We need the upright shaft that carries a ball feeder's rotor and its gear. Measure heights from the top of the deck.

Two 608 bearings (8 x 22 x 7) hold it. The lower one has its upper face at 0; the upper one sits between 43 and 50 mm, and is pushed on from above. The lower bearing carries the weight. An acetal gear with a 12 mm bore fills 2 to 21 mm, and has a 3 mm cross hole at 16 mm. The rotor's hub has a blind 8 mm bore from 56 to 81.5 mm, and an M4 set screw at 75 mm that must fix its height as well as its angle.

Torque peaks at 1.2 N m. A jammed ball then pushes with 20 N, 74 mm up. It turns at 21 rpm in a dry hall. We build 300 a year.

One turned piece keeps gear, bearings and hub in line. I use stainless 303, which machines freely and needs no coating.

The 8 mm journals fit the bearings. A 12 mm gear seat stands on the lower inner ring and carries the weight. From 21 mm up the shaft is 13 mm thick, a shoulder that stops the gear. That part ends at 42.7 mm, leaving 0.3 mm of end play under the upper bearing, so the two never clamp each other.

Above the upper bearing the diameter drops by 0.04 mm. The bearing passes freely before it reaches its seat, and the hub slides on. The top ends at 80 mm, short of the blind bore's end, so the set screw's 4.1 mm pocket alone decides the hub's height.

A 3 mm cross hole pins the gear. At 1.2 N m the plain 8 mm section sees 12 MPa in shear; the jammed ball adds 11 MPa of bending at the upper bearing.

CAD program (FreeCAD, mm):

```python
"""Rotor shaft."""

import FreeCAD as App
import Part
from FreeCAD import Vector

PLATE = 10
LEAD = 0.5
DECK_Z = 115
DECK_TOP = DECK_Z + PLATE
TRACK_TOP = 178
TRACK_Z = TRACK_TOP - PLATE
ROTOR_Z = TRACK_TOP + 17  # the lobes push at the ball's middle
PILLAR_L = TRACK_Z - DECK_TOP
ROTOR_BEARING = (8, 22, 7)  # 608
SHAFT_D, SHAFT_BAR_D, SHAFT_TOP_L, END_PLAY = 12, 13, 37, 0.3
CROSS_PIN_D = 3
GEAR_PIN_Z = 141
HUB_SCREW_Z, HUB_SCREW_SEAT = ROTOR_Z + PLATE / 2, (4.1, 2)  # the rotor covers it
GEAR_Z = 127
GEAR_FACE = 8
GEAR_HUB_L = 11
GEAR_SEAT_L = GEAR_Z + GEAR_FACE + GEAR_HUB_L - DECK_TOP
Y = Vector(0, 1, 0)


def boss(d, z0, z1):
    return Part.makeCylinder(d / 2, z1 - z0, Vector(0, 0, z0))


def drilled(d, depth, point):
    """The hole drilled from point along Y."""
    return Part.makeCylinder(d / 2, depth, point, Y)


def rims(part, *places):
    """The round edges of a turned part at these (diameter, z)."""
    circles = [e for e in part.Edges if isinstance(e.Curve, Part.Circle)]
    return [e for e in circles if any(abs(2 * e.Curve.Radius - d) < 1e-3 and abs(e.Curve.Center.z - z) < 1e-3 for d, z in places)]


journal, _, width = ROTOR_BEARING
top, shoulder, (seat_d, seat_depth) = PILLAR_L + SHAFT_TOP_L, PILLAR_L - END_PLAY, HUB_SCREW_SEAT

shaft = boss(journal, -width, PILLAR_L + width + 1).multiFuse([
    Part.makeCone(journal / 2, (journal - 0.04) / 2, 1, Vector(0, 0, PILLAR_L + width + 1)),
    boss(journal - 0.04, PILLAR_L + width + 2, top),
    boss(SHAFT_D - 0.04, 0, GEAR_SEAT_L),
    boss(SHAFT_BAR_D, GEAR_SEAT_L, shoulder),
]).removeSplitter()
shaft = shaft.makeChamfer(LEAD, rims(shaft, (journal, -width), (journal - 0.04, top), (SHAFT_D - 0.04, 0), (SHAFT_BAR_D, shoulder)))

shaft = shaft.cut(drilled(CROSS_PIN_D, SHAFT_D, Vector(0, -SHAFT_D / 2, GEAR_PIN_Z - DECK_TOP)))

seat = Vector(0, -journal / 2, HUB_SCREW_Z - DECK_TOP)
shaft = shaft.cut(drilled(seat_d, seat_depth, seat))
shaft = shaft.cut(Part.makeCone(seat_d / 2, 0, 0.3 * seat_d, seat + Y * seat_depth, Y))

result = shaft
Part.show(result)
```
